A gearmotor hangs its belt pulley down through a steel bed and must slide to tighten the belt. Design its mount. The datum is the motor's axis at the bed's top; y is the tightening direction.

- Bed: an 82 mm hole on the axis, four M6 threads at x ±45, y ±22 mm.
- Gearbox, standing on the mount: 40 mm pilot, four M5 screws from below on a 52 mm circle, at 13.2° from x and every 90° on.
- Adjustment: 4 mm each way along y.
- An M6 jack screw pushes toward +y at x 0, 15 mm above the bed, through a rib whose face is at y -49 mm.
- Belt pull: up to 500 N sideways, 28 mm below the bed's top, of which 370 N acts toward -y.
- 500 a year, dry indoor use.

The mount needs a flat base that slides and an upright face for the jack screw to push on. One bend in 4 mm steel sheet gives both, laser-cut and zinc plated.

The base is 110 x 86 mm, so it spans the 82 mm hole and bears on at least 14 mm of bed at its left and right. Its four slots are 6.6 mm wide and let the M6 screws travel 4 mm each way. A 40.3 mm hole centres the gearbox, and the four 5.5 mm holes follow its turned pattern.

The flange stands 22 mm high, with the jack screw meeting it at 15 mm. Its outer face is at y -43 mm; fully slackened it reaches -47 mm and still clears the rib by 2 mm. Even if only 40 mm of its width worked, 370 N on a 13 mm lever would give 370 x 13 / (40 x 4² / 6) = 45 MPa. The jack screw sets the tension, and the four clamped screws then hold it.

CAD program (CadQuery, mm):

```python
"""Lift motor bracket. About the motor's axis; the jack screw pushes on its flange."""

import math
import cadquery as cq

DIAGONALS = (45, 135, 225, 315)
SCREW_CIRCLE = 400
SCREW_ANGLES = (90, 210, 330)
PULLEY_TEETH = 40
BELT_PITCH = 5
BELT_TEETH = 260
LIFT_MOTOR_X = 115
BRACKET_T, BRACKET_SIZE, BRACKET_BOLTS, TENSION = 4, (110, 86, 22), (90, 44), 8
GEARHEAD_PILOT = 40
GEARHEAD_PCD = 52
PASS = {3: 3.4, 4: 4.5, 5: 5.5, 6: 6.6, 8: 9, 10: 11}  # clearance holes, ISO 273


def polar(r, angle):
    return r * math.cos(math.radians(angle)), r * math.sin(math.radians(angle))


def circle_of(d, angles):
    return [polar(d / 2, a) for a in angles]


SCREW_SPOTS = circle_of(SCREW_CIRCLE, SCREW_ANGLES)


def lift_motor_spot():
    """Where the lift motor draws the belt tight, seen from the middle of the three ball screws that the belt drives: on an ellipse about the two beside it. Only its angle is used, to turn the gearbox's holes."""
    a, _, b = SCREW_SPOTS
    reach = BELT_PITCH * (BELT_TEETH - PULLEY_TEETH) - 2 * math.dist(a, b)
    y = SCREW_CIRCLE / 2
    for _ in range(40):
        y -= math.dist(a, (LIFT_MOTOR_X, y)) + math.dist(b, (LIFT_MOTOR_X, y)) - reach
    return LIFT_MOTOR_X, y


LIFT_MOTOR_SPOT = lift_motor_spot()
LIFT_MOTOR_ANGLE = math.degrees(math.atan2(LIFT_MOTOR_SPOT[1], LIFT_MOTOR_SPOT[0]))

width, length, height = BRACKET_SIZE
back = -length / 2
inner, outer = BRACKET_T, 2 * BRACKET_T  # radii of the bend

bracket = (
    cq.Workplane("YZ")
    .moveTo(back, height)
    .lineTo(back, outer)
    .tangentArcPoint((outer, -outer))
    .lineTo(length / 2, 0)
    .lineTo(length / 2, BRACKET_T)
    .lineTo(back + BRACKET_T + inner, BRACKET_T)
    .tangentArcPoint((-inner, inner))
    .lineTo(back + BRACKET_T, height)
    .close()
    .extrude(width / 2, both=True)
    .edges("|Z and >Y")
    .fillet(10)
)

holes = (
    cq.Workplane("XY")
    .circle(GEARHEAD_PILOT / 2 + 0.15)
    .pushPoints(circle_of(GEARHEAD_PCD, [a + LIFT_MOTOR_ANGLE for a in DIAGONALS]))
    .circle(PASS[5] / 2)
    .rarray(*BRACKET_BOLTS, 2, 2)  # slots for tightening the belt
    .slot2D(TENSION + PASS[6], PASS[6], 90)
    .extrude(BRACKET_T)
)

result = bracket.cut(holes)
```
